A solid-state relay that switches an oven's heaters gives off 8 W, and its base may run no more than 25 K above the still air in the control housing. The relay's foot is 45 mm wide and 58 mm long; measured from its centre, two M4 screws 24 mm to the front and rear pass through it and whatever lies beneath into a flat steel deck. A tube crosses 77 mm above the deck, other parts begin 69 mm to the left, and 400 sets are built a year.

To lose 8 W at 25 K, the relay needs 3.1 K/W or better in still air. A flat plate of the relay's size has far too little surface, so I want fins, and they have to stand beside the relay because the deck is below it.

The section is a 5 mm base, 110 mm wide, with four fins on each side of a 52 mm clear space for the relay. The fins are 2 mm thick, rise to 50 mm and stand at 9 mm pitch, so warm air can leave the 7 mm channels upward. At 64 mm long, the eight fins and the base offer about 0.053 m². With 7.5 W/m²K that is 2.5 K/W, or a rise of 20 K.

A constant section suits extruded 6063-T6, sawn to length. Two 4.5 mm holes, 48 mm apart, let the relay's own screws hold both parts. Black anodising helps the fins radiate.

The part in build123d (millimetres):

```python
"""Heat sink. The relay stands between its fins, on thermal compound"""

from build123d import *

CUT = Mode.SUBTRACT
SHEET = 1.2
CLEAR_M4 = 4.5
RELAY_SCREWS = (-24, 24)
SINK_L, SINK_T, SINK_H, FIN_T, FIN_XS = 64, 5, 50, 2, [s * (27 + 9 * i) for s in (-1, 1) for i in range(4)]


def prism(plane, corners, start, end, mode=Mode.ADD):
    with BuildSketch(plane.offset(start)) as section:
        Polygon(*corners, align=None)
    extrude(section.sketch, end - start, dir=plane.z_dir, mode=mode)


def holes(plane, places, d, reach=2 * SHEET):
    with BuildSketch(plane) as pattern:
        with Locations(*places):
            Circle(d / 2)
    extrude(pattern.sketch, reach, both=True, mode=CUT)


SINK_SECTION = [(min(FIN_XS) - FIN_T / 2, 0), (max(FIN_XS) + FIN_T / 2, 0),
                *[(x + s * FIN_T / 2, z) for x in sorted(FIN_XS, reverse=True) for s, z in ((1, SINK_T), (1, SINK_H), (-1, SINK_H), (-1, SINK_T))][1:-1]]

with BuildPart() as sink:
    prism(Plane.XZ, SINK_SECTION, -SINK_L / 2, SINK_L / 2)
    holes(Plane.XY, [(0, y) for y in RELAY_SCREWS], CLEAR_M4, SINK_T)

result = sink.part
```
